- Locks the rotation of a glass lifter by dropping into a hole of a turning disc.
- Datum: front face of the fixed plate, 7.94 mm thick. Behind it come a 2 mm gap, then the turning disc, 7.94 mm thick with 16.5 mm holes. Solid tube lies right behind some holes.
- Guide: bush of 16 mm bore, 25 mm long, starting at the plate's rear face.
- Spring: 12.6 mm inside, 15.6 mm outside. Locked, it lies from 12 to 38.5 mm in front of the datum and pushes the pin home. Above it the housing has a 10.1 mm hole.
- A hand cap with an 8.1 mm bore, 6.8 mm thick there, ends 56 mm in front. It must turn freely on the pin and lift it by 11 mm. An M5 screw and washer hold it.
- Side load at the disc: 2.3 kN. Outdoors; 200 a year.

The pin is a stepped shaft, so it is turned in one piece. I use 42CrMo4, because the nose knocks against hole edges and can be hardened and ground.

The nose is 15.96 mm, a running fit in the bush. It reaches 17.4 mm behind the datum: 7.5 mm into the disc's hole and 0.4 mm short of the tube behind. A 1.5 mm long taper helps it in. Lifted by 11 mm, the tip is back inside the fixed plate, so the disc turns freely.

The load acts about 5 mm outside the bush: 2,300 × 5 / 399 = 29 MPa of bending.

At 12 mm the shaft steps down to 10 mm; the spring sits on that shoulder. A 0.6 mm fillet eases the corner. The last 7 mm are an 8 mm neck, 0.2 mm longer than the cap is thick. The washer therefore clamps on the neck and the cap stays free to turn. The end is tapped M5, 8.5 mm deep.

CAD program (CadQuery, mm):

```python
"""Index pin."""

import math
import cadquery as cq

DISC = 7.94
THRUST_T = 2
RUN = 0.04  # running play, off the shaft
LOCK_PIN_D = 16
LOCK_STEM = 10
LOCK_NECK = 8
LOCK_SPRING_Z = 12
LOCK_ROOT = 0.6
LOCK_SHOULDER = 49
LOCK_TOP = 56
LOCK_SCREW = 5
LOCK_THREAD = 8.5
LOCK_DRILLED = 10.5
INDEX_REACH = DISC + THRUST_T + 7.5


def blind_thread(d, drill, thread, drilled, mouth, way):
    """Profile of a tapped blind hole, from the drill's point out to its mouth; way is the direction into the piece."""
    point = drill / 2 / math.tan(math.radians(70))
    return [(0, mouth + way * (drilled + point)), (drill, mouth + way * drilled), (drill, mouth + way * thread), (d, mouth + way * thread), (d, mouth)]


def lock_pin(reach):
    bore = blind_thread(LOCK_SCREW, 4.2, LOCK_THREAD, LOCK_DRILLED, LOCK_TOP, -1)[::-1]
    return (
        cq.Workplane("XZ")
        .moveTo(0, -reach)
        .lineTo((LOCK_PIN_D - 2) / 2, -reach)
        .lineTo((LOCK_PIN_D - RUN) / 2, 1.5 - reach)
        .lineTo((LOCK_PIN_D - RUN) / 2, LOCK_SPRING_Z)
        .lineTo(LOCK_STEM / 2 + LOCK_ROOT, LOCK_SPRING_Z)
        .tangentArcPoint((LOCK_STEM / 2, LOCK_SPRING_Z + LOCK_ROOT), relative=False)
        .lineTo(LOCK_STEM / 2, LOCK_SHOULDER)
        .lineTo(LOCK_NECK / 2, LOCK_SHOULDER)
        .lineTo(LOCK_NECK / 2, LOCK_TOP - 0.3)
        .lineTo((LOCK_NECK - 0.6) / 2, LOCK_TOP)
        .polyline([(d / 2, z) for d, z in bore], includeCurrent=True)
        .close()
        .revolve(360, (0, 0, 0), (0, 1, 0))
    )


result = lock_pin(INDEX_REACH)
```
